A slit valve's stem rises on two rollers, each in a groove in an aluminium side plate. At the top each roller stops in an insert, which then serves as the pivot's bearing while the stem rocks. Design that insert. Sizes are from the roller's axis at the stop.

- Roller: hardened steel, 24 mm in diameter, 9.8 wide. It enters from below out of a 24.1 mm groove.
- Load: 3.82 kN front to back and 0.85 kN upward, 750,000 times.
- Pocket in the plate: 42 mm wide, 12 deep, from 13 below the axis up to a steel bonnet 21 above it. The lower corners have a 6.5 mm radius.
- M4 threads in the pocket's floor, 14 above the axis and 14 to each side.
- A moving block passes 0.5 mm from the plate's face, so nothing may stand out of the pocket.
- Two per valve, 600 a year.

A roller that stops slightly low bears on the slot's flat flank. At 3,820 / 9.8 = 390 N/mm, steel there sees √(390 x 115,000 / (π x 12)) = 1,090 MPa. Aluminium would dent, so I use D2: milled, hardened, then finished in the slot where the roller bears.

The part is a horseshoe 12 mm thick. Its slot is 24.1 mm wide, in line with the groove, and ends in a half round 12 mm above the axis. Small chamfers at the mouth lead the roller in.

The legs are 8.9 mm thick and fit the pocket with 0.04 mm each side. A flat flank of 20.8 x 12 mm spreads the side load on the aluminium to about 15 MPa.

The top stands 0.1 mm below the bonnet. The upward push closes that gap before the screws' 0.25 mm clearance is used up, so the bonnet takes it. Counterbores 4.2 mm deep sink the M4 heads.

The model, in OpenSCAD:

```openscad
// Cradle. The pivot's axis is z, and the mouth looks along -x.

$fn = 96;

CLEAR = 4.5;  // M4
COUNTERBORE = 8;  // M4
PLAY = 0.04;  // off the shaft of a slip fit
BONNET_Z = 304;
PIVOT_Z = 283;
ROLLER_D = 24;
TRACK_W = ROLLER_D + 0.1;
TRACK_DEPTH = 12;
CRADLE_W = 42;
CRADLE_L = 34;
CRADLE_R = 6.5;
CRADLE_SCREWS = [[14, -14], [14, 14]];
CRADLE_SINK = 4.2;
CRADLE_MOUTH = BONNET_Z - PIVOT_Z - CRADLE_L;
MOUTH_CHAMFER = 0.5;
eps = 0.01;

module rounded_rectangle(l, w, r) {
    offset(r = r)
        square([l - 2 * r, w - 2 * r], center = true);
}

module slot(l, w) {
    hull()
        for (x = [-1, 1] * (l - w) / 2)
            translate([x, 0])
                circle(d = w);
}

// Flare that chamfers both corners of the mouth
module mouth_flare() {
    c = MOUTH_CHAMFER;
    w = TRACK_W / 2;
    translate([CRADLE_MOUTH + 0.1, 0])
        polygon([
            [-eps, -w - c - eps],
            [c, -w],
            [c, w],
            [-eps, w + c + eps]
        ]);
}

module outline() {
    difference() {
        translate([CRADLE_MOUTH + CRADLE_L / 2, 0])
            rounded_rectangle(CRADLE_L - 0.2, CRADLE_W - 2 * PLAY, CRADLE_R);
        translate([ROLLER_D / 2 - CRADLE_L, 0])
            slot(2 * CRADLE_L, TRACK_W);
        mouth_flare();
    }
}

module counterbore_hole() {
    translate([0, 0, -TRACK_DEPTH - eps])
        cylinder(d = CLEAR, h = TRACK_DEPTH + 2 * eps);
    translate([0, 0, -CRADLE_SINK])
        cylinder(d = COUNTERBORE, h = CRADLE_SINK + eps);
}

module cradle() {
    difference() {
        translate([0, 0, -TRACK_DEPTH])
            linear_extrude(height = TRACK_DEPTH)
                outline();
        for (p = CRADLE_SCREWS)
            translate(p)
                counterbore_hole();
    }
}

cradle();
```
